Inside a robot's base, seven lines must be tied down just behind their sockets, so that no terminal is pulled or twisted while the loops beyond them move. The piece sits on the inner face of the socket plate, on two M4 studs 11 and 31 mm below the plate's centre and 6.5 to the right, seen from outside; socket backs stand up to 12 mm inward. Three power cables of up to 7 mm leave 3.5 below the centre, at 8.5, 18 and 27.5 to the left, a 3.5 mm lead and a 3 mm wire come near 37 left, and two 5 mm leads leave on the right, 19 and 48 above the centre and 21 to 24 across; 800 sets a year.

The lines leave in two groups, a level row on the left and two leads one above the other on the right. One strip of 1.9 mm steel serves both: a foot down the plate, a shelf in front of the row and an upright beside the two leads. It is laser cut and bent twice, with a 2 mm inside radius.

The ties sit 26 mm from the plate, clear of the 12 mm socket backs. The shelf's underside lies level with the centre, so the power cables run straight to it and hang below. The two thin lines share a tie on top.

Slots are 5 x 3 mm at 9.5 mm pitch, so neighbouring ties share a slot and the shelf stays 60.5 mm long. At its far end the last slot is an open notch. The upright is 57 mm high, with slots round the heights of 19 and 48 mm. Tumbling rounds the edges that the cables touch, and zinc keeps rust off.

The part in build123d (millimetres):

```python
"""Rear tie bracket. A foot on the connector plate, a shelf in front of the main socket, and an upright in front of the user's two sockets."""

from types import SimpleNamespace as Sizes
from build123d import *

DOWN = (Align.CENTER, Align.CENTER, Align.MAX)
FLIP = Rot(0, 180, 0)
X_FRONT = [-1, 0, 0]
Y_LEFT = [0, -1, 0]
CLEAR = {3: 3.4, 4: 4.5, 5: 5.5, 6: 6.6, 8: 9}
SHEET = 1.9
REAR_SIGNAL = (-19, 24)
REAR_DSUB = (-48, 21)
TIE = Sizes(wide=3.6, thick=1, lock=(5, 5, 4), slot=(5, 3, 0.5))  # the strap passes a slot on each side of its cable
TIES = {"Power tie": (6.5, 6.5), "Lead tie": (5, 5), "Wire tie": (6.5, 3)}  # what each is drawn tight round: wide and high
TIE_BEND, TIE_BAND = 2, 12  # the bends' inside radius, and the width of the band whose middle has the slots
REAR_TIES = Sizes(x=-26, first=-8.5, shelf=-41.5, upright=19, high=57, foot=(15, 38), foot_y=6.5, studs=(11, 31))  # from the middle of the connector plate's back; the foot's length and its studs go down


def sink(d, deep):
    Cylinder(d / 2, deep, align=DOWN, mode=Mode.SUBTRACT)


def radial(r, z):
    """A place at x = r and height z that looks toward +X."""
    return Pos(r, 0, z) * Rot(0, 90, 0)


def rounded_plan(size, windows=(), x=0):
    """A rounded rectangle, less windows given as (size, place, turn)."""
    with BuildSketch() as plan:
        with Locations((x, 0)):
            RectangleRounded(*size)
        for window, place, turn in windows:
            with Locations(place):
                RectangleRounded(*window, rotation=turn, mode=Mode.SUBTRACT)
    return plan.sketch


REAR_STUDS = [(down, REAR_TIES.foot_y) for down in REAR_TIES.studs]


def angle_section(along, up):
    """Of a strip with one bend: its heel at the origin, and its legs along X and Y."""
    with BuildSketch() as section:
        Polygon((0, 0), (along, 0), (along, SHEET), (SHEET, SHEET), (SHEET, up), (0, up), align=None)
        for corner, radius in (((0, 0), TIE_BEND + SHEET), ((SHEET, SHEET), TIE_BEND)):
            fillet(vertices().sort_by_distance(corner)[0], radius)
    return section.sketch


def tie_pitch(tie):
    return TIES[tie][0] + TIE.slot[1]


def tie_slots(ties):
    return [place * Pos(0, side * tie_pitch(tie) / 2) * rounded_plan(TIE.slot).face() for tie, place in ties for side in (-1, 1)]


SHELF_YS = [REAR_TIES.first - k * tie_pitch("Power tie") for k in range(4)]
SHELF_TIES = [*[("Power tie", Pos(REAR_TIES.x, y, 0) * FLIP) for y in SHELF_YS[:3]], ("Wire tie", Pos(REAR_TIES.x, SHELF_YS[3], SHEET) * Rot(0, 0, 180))]
UPRIGHT_TIES = [("Lead tie", Pos(REAR_TIES.x, REAR_TIES.upright, -down) * Rot(-90, 0, 180)) for down, _ in (REAR_SIGNAL, REAR_DSUB)]

wide, long = REAR_TIES.foot
with BuildPart() as bracket:
    with BuildSketch(Plane((0, REAR_TIES.foot_y, SHEET), x_dir=X_FRONT, z_dir=Y_LEFT)):
        add(angle_section(-REAR_TIES.x, long + SHEET))
    extrude(amount=wide / 2, both=True)
    with BuildSketch(Plane((REAR_TIES.x, REAR_TIES.upright, 0), x_dir=Y_LEFT, z_dir=X_FRONT)):
        add(angle_section(REAR_TIES.upright - REAR_TIES.shelf, REAR_TIES.high))
    extrude(amount=TIE_BAND / 2, both=True)
    extrude(tie_slots(SHELF_TIES + UPRIGHT_TIES), -SHEET, mode=Mode.SUBTRACT)
    with Locations([Pos(0, y, 0) * radial(0, -down) for down, y in REAR_STUDS]):
        sink(CLEAR[4], SHEET)

result = bracket.part
```
